- The tip of a laser cutting head: beam and nitrogen leave through it, 1 mm above the sheet. It is also the electrode that senses that gap by capacitance.
- Datum: its lower end.
- Holder: a metal stem with its end face at 11 mm and an M8 x 0.75 thread, 8 mm deep.
- An earthed cone surrounds the stem from 12 mm up; the nozzle must not touch it.
- Beam: focus 1 mm below the tip, adjustable by ±3 mm. Its radius grows by 0.067 mm per millimetre of height.
- Gas: up to 25 bar, and no more than 40 m³/h.
- Changed by hand, without tools. Heat and spatter from the cut.
- 300 a year for new machines.

Copper suits both jobs: it carries heat away from the tip and the signal up to the stem. The part is turned from bar, with tip and bore cut in one chucking so that they run true.

The gas limit sets the mouth. At 25 bar, 1.5 mm passes about 34 m³/h; 2 mm would pass 60. The beam sets the rest. With the focus at its lowest, the beam is 2.8 mm wide at the top of the stud and 1.4 mm where the narrow bore begins, 6.5 mm up. So the upper bore is 3 mm. At that setting the narrow bore clears the beam by only 0.04 mm a side, so the beam must be well centred.

Outside, the tip tapers from 5 mm down to 2.5 mm, which keeps the sensing face close round the bore. A rim 12 mm in diameter and 3 high gives the fingers a grip and seats on the stem, 1 mm below the cone. The program draws it smooth; it must get a straight knurl of 0.8 mm pitch, so that it can be turned by hand. The stud is 6 mm long, with a relief behind the thread so that the rim seats fully.

The part in CadQuery (millimetres):

```python
"""Nozzle, with a stud M8 x 0.75. The rim is drawn smooth; its knurl is not modelled."""

import math
import cadquery as cq

NOZZLE_TOP = 11
NOZZLE_RIM = 8
NOZZLE_D = 12
NOZZLE_THREAD = 8
NOZZLE_END = 17
NOZZLE_BORES = (1.5, 3)
NOZZLE_THROAT = 7


def drill_point(d, next_d):
    """The length of a 118 degree cone between two bores."""
    return (d - next_d) / 2 / math.tan(math.radians(59))


NOZZLE_TIP = [(1.25, 0), (2.5, NOZZLE_RIM), (NOZZLE_D / 2, NOZZLE_RIM), (NOZZLE_D / 2, NOZZLE_TOP)]
NOZZLE_STUD = [(NOZZLE_THREAD / 2, NOZZLE_TOP), (NOZZLE_THREAD / 2, NOZZLE_END - 0.6), (NOZZLE_THREAD / 2 - 0.6, NOZZLE_END)]
NOZZLE_RELIEF = (NOZZLE_THREAD - 1.2, (NOZZLE_TOP, NOZZLE_TOP + 1.5))

mouth, throat = NOZZLE_BORES
nozzle = (
    cq.Workplane("XZ")
    .polyline(NOZZLE_TIP + NOZZLE_STUD + [(throat / 2, NOZZLE_END), (throat / 2, NOZZLE_THROAT), (mouth / 2, NOZZLE_THROAT - drill_point(throat, mouth)), (mouth / 2, 0)])
    .close()
    .revolve(360, (0, 0), (0, 1))
)

floor, (low, high) = NOZZLE_RELIEF
relief = (
    cq.Workplane("XY", origin=(0, 0, low))
    .circle(NOZZLE_THREAD / 2)
    .circle(floor / 2)
    .extrude(high - low)
)

result = nozzle.cut(relief)
```
